- Job: hold a gel slice in a centrifuge, strain it into crumbs under 1 mm, and close against splashes with a closure that cannot be lost.
- Datum: top of the rim of a round-bottomed 2 ml tube, on its axis. Bore 9.0 mm, mouth edge broken to 9.4 mm at most, rim 13 mm across and flat out to 11 mm.
- The part hangs on that rim and lifts straight out. It may reach 28 mm below the datum.
- Slice: 0.3 g, up to 6 mm across its corners and 20 mm long, loaded from above.
- Load: 15,000 x g along the axis. The gel gives 44 N and up to 1.24 MPa on the bottom; the part adds 147 N per gram of its own, 0.7 g at most.
- One thumb shuts it with up to 30 N and opens it with up to 20 N.
- 4 to 40 °C; water, buffer, traces of ethanol; used once.
- 500,000 a year.

The closure has to stay attached and the part must cost little to make in quantity, so basket, strap and cap are one injection moulding. Medical polypropylene suits it: it folds at a 0.3 mm land and lets small undercuts strip from the mould.

An 8.7 mm barrel leaves 0.15 mm a side in the bore. A 10 mm flange lands on the flat of the rim, and the barrel reaches 26 mm below it. The wall is 0.7 mm to hold the mass down.

The floor is 1.3 mm thick, because ten holes weaken it under 1.24 MPa. The holes are 0.6 mm with square upper edges that tear the gel, and they widen downward so that it drops clear.

The plug's 7.2 mm lip snaps past a 7.0 mm bead and stays lightly squeezed below it, which seals. A tab reaches 0.5 mm beyond the tube's rim for the thumb.

The radius under the flange is the most stressed place during the spin, so a full-speed test must prove it.

The part in build123d (millimetres):

```python
"""Column, with its cap open. Z runs up from the underside of the floor; the brief's datum, the top of the tube's rim, is at z = LENGTH."""

from math import acos, cos, radians, sin, tan
from build123d import *

LENGTH = 26.0
WALL = 0.7
BARREL_D, BARREL_DRAFT = 8.7, 0.55
FLANGE_D, FLANGE_T = 10.0, 1.3
NECK_R = 0.3  # under the flange; it also centres the barrel in the receiver's mouth
NOSE_D, NOSE_H, NOSE_BLEND = 6.6, 3.2, 1.5
EDGE_R, DRAFT = 0.25, 3
LEAD_IN_W, LEAD_IN_H = 0.4, 0.5
BEAD_D = 7.0
BEAD_RAMP, BEAD_FLANK = 0.9, 0.45
FLOOR_D = 5.5
FLOOR_T, FLOOR_R = 1.3, 0.35
HOLE_D, HOLE_TAPER = 0.6, 2
HOLE_RINGS = [(7, 2.1, 0), (3, 0.9, 60)]  # count, radius, angle of the first
STRAP_L, STRAP_W, STRAP_T, STRAP_DROP = 10.5, 3.0, 0.55, 0.1
FOLD_L, FOLD_T = 6.0, 0.3
PLATE_T, TAB_D, TAB_OVERHANG = 1.0, 5.4, 2.0
PLUG_D, PLUG_H, PLUG_WALL, PLUG_DRAFT = 6.9, 2.5, 0.5, 1
DISH_DEPTH, DISH_R, ROOT_R = 0.3, 0.4, 0.25
LIP_D, LIP_FLARE = 7.2, 20
LIP_PAST = 0.3  # from the bead's crest down to the lip's with the cap shut
LIP_R = PLUG_WALL / 2
RIM_Z = LENGTH + FLANGE_T
BEAD_Z = RIM_Z - PLUG_H + LIP_R + LIP_PAST
PARTING_Z = RIM_Z - STRAP_DROP - STRAP_T
CAP_X = FLANGE_D + STRAP_L
TAB_X = CAP_X + FLANGE_D / 2 + TAB_OVERHANG
FOLD_X = CAP_X / 2


def corners(sketch, *points):
    """The sketch's vertices at these points."""
    return [sketch.vertices().sort_by_distance((r, z, 0))[0] for r, z in points]


def basket_section():
    """Half section of floor, nose, barrel, flange and mouth."""
    def outside(z):
        return BARREL_D / 2 - (LENGTH - z) * tan(radians(BARREL_DRAFT))

    def bore(z):
        return outside(z) - WALL, z

    heel, floor, neck = (NOSE_D / 2, 0), (FLOOR_D / 2, FLOOR_T), (BARREL_D / 2, LENGTH)
    rim = (FLANGE_D / 2 - (RIM_Z - PARTING_Z) * tan(radians(DRAFT)), RIM_Z)
    seat = (FLANGE_D / 2 - (PARTING_Z - LENGTH) * tan(radians(BARREL_DRAFT)), LENGTH)
    shoulder, mouth = (outside(NOSE_H), NOSE_H), bore(RIM_Z - LEAD_IN_H)
    lead_in = (mouth[0] + LEAD_IN_W, RIM_Z)
    above, crest, below = bore(BEAD_Z + BEAD_RAMP), (BEAD_D / 2, BEAD_Z), bore(BEAD_Z - BEAD_FLANK)
    with BuildSketch() as section:
        with BuildLine():
            Polyline(below, bore(NOSE_H), floor, (0, FLOOR_T), (0, 0), heel, shoulder, neck, seat,
                     (FLANGE_D / 2, PARTING_Z), rim, lead_in, mouth, above)
            TangentArc(crest, above, tangent=(0, 1))
            TangentArc(crest, below, tangent=(0, -1))
        make_face()
        fillet(corners(section, heel, rim, lead_in, mouth), EDGE_R)
        fillet(corners(section, shoulder, bore(NOSE_H)), NOSE_BLEND)
        fillet(corners(section, floor), FLOOR_R)
        fillet(corners(section, neck), NECK_R)
    return section.sketch


def plug_section():
    """Half section of the flared plug and the dished floor inside it, from the plate's underside."""
    def flare_start(end, r):
        return Vector(r, end.Y - (end.X - r) / tan(radians(LIP_FLARE)))

    centre = Vector(LIP_D / 2 - LIP_R, PLATE_T + PLUG_H - LIP_R)
    across = Vector(LIP_R, 0).rotate(Axis.Z, -LIP_FLARE)
    outer, inner = flare_start(centre + across, PLUG_D / 2), flare_start(centre - across, PLUG_D / 2 - PLUG_WALL)
    root = (outer.X + (outer.Y - PLATE_T) * tan(radians(PLUG_DRAFT)), PLATE_T)
    dish_z, foot = PLATE_T - DISH_DEPTH, PLUG_D / 2 + 2 * ROOT_R
    dish = (inner.X - (inner.Y - dish_z) * tan(radians(PLUG_DRAFT)), dish_z)
    with BuildSketch() as section:
        with BuildLine():
            Polyline(centre - across, inner, dish, (0, dish_z), (0, 0), (foot, 0), (foot, PLATE_T), root, outer, centre + across)
            ThreePointArc(centre + across, centre + (0, LIP_R), centre - across)
        make_face()
        fillet(corners(section, dish), DISH_R)
        fillet(corners(section, root), ROOT_R)
    return section.sketch


with BuildPart() as cap:
    # Teardrop plate
    with BuildSketch(Plane.XY.offset(PARTING_Z)):
        tab_centre = TAB_X - TAB_D / 2
        flank = acos((FLANGE_D - TAB_D) / 2 / (tab_centre - CAP_X))
        with BuildLine():
            a = Vector(CAP_X + FLANGE_D / 2 * cos(flank), FLANGE_D / 2 * sin(flank))
            b = Vector(tab_centre + TAB_D / 2 * cos(flank), TAB_D / 2 * sin(flank))
            ThreePointArc(a, (CAP_X - FLANGE_D / 2, 0), (a.X, -a.Y))
            ThreePointArc(b, (TAB_X, 0), (b.X, -b.Y))
            mirror(Line(a, b), Plane.XZ)
        make_face()
    extrude(amount=PLATE_T, dir=(0, 0, 1), taper=DRAFT)
    fillet(cap.edges().group_by(Axis.Z)[-1], EDGE_R)

    # Plug
    with Locations((CAP_X, 0, PARTING_Z)):
        Cylinder(PLUG_D / 2, 2 * PLATE_T, mode=Mode.SUBTRACT)
    with BuildSketch(Plane.XZ.shift_origin((CAP_X, 0, PARTING_Z))):
        add(plug_section())
    revolve(axis=Axis((CAP_X, 0, 0), (0, 0, 1)))

with BuildPart() as column:
    # Basket
    with BuildSketch(Plane.XZ):
        add(basket_section())
    revolve(axis=Axis.Z)

    # Crushing holes
    for count, radius, angle in HOLE_RINGS:
        with PolarLocations(radius, count, angle):
            Cone(HOLE_D / 2 + FLOOR_T * tan(radians(HOLE_TAPER)), HOLE_D / 2, FLOOR_T,
                 align=(Align.CENTER, Align.CENTER, Align.MIN), mode=Mode.SUBTRACT)

    # Strap and its fold
    with BuildSketch(Plane.XY.offset(PARTING_Z)):
        with Locations((FOLD_X, 0)):
            Rectangle(CAP_X - BARREL_D, STRAP_W)
    extrude(amount=STRAP_T, taper=DRAFT)
    with BuildSketch(Plane.XZ.shift_origin((FOLD_X, 0, PARTING_Z))):
        with BuildLine():
            hollow = ThreePointArc((-FOLD_L / 2, STRAP_T), (0, FOLD_T), (FOLD_L / 2, STRAP_T))
            Line(hollow @ 0, hollow @ 1)
        make_face()
    extrude(amount=STRAP_W, both=True, mode=Mode.SUBTRACT)
    add(cap.part)

result = column.part
```
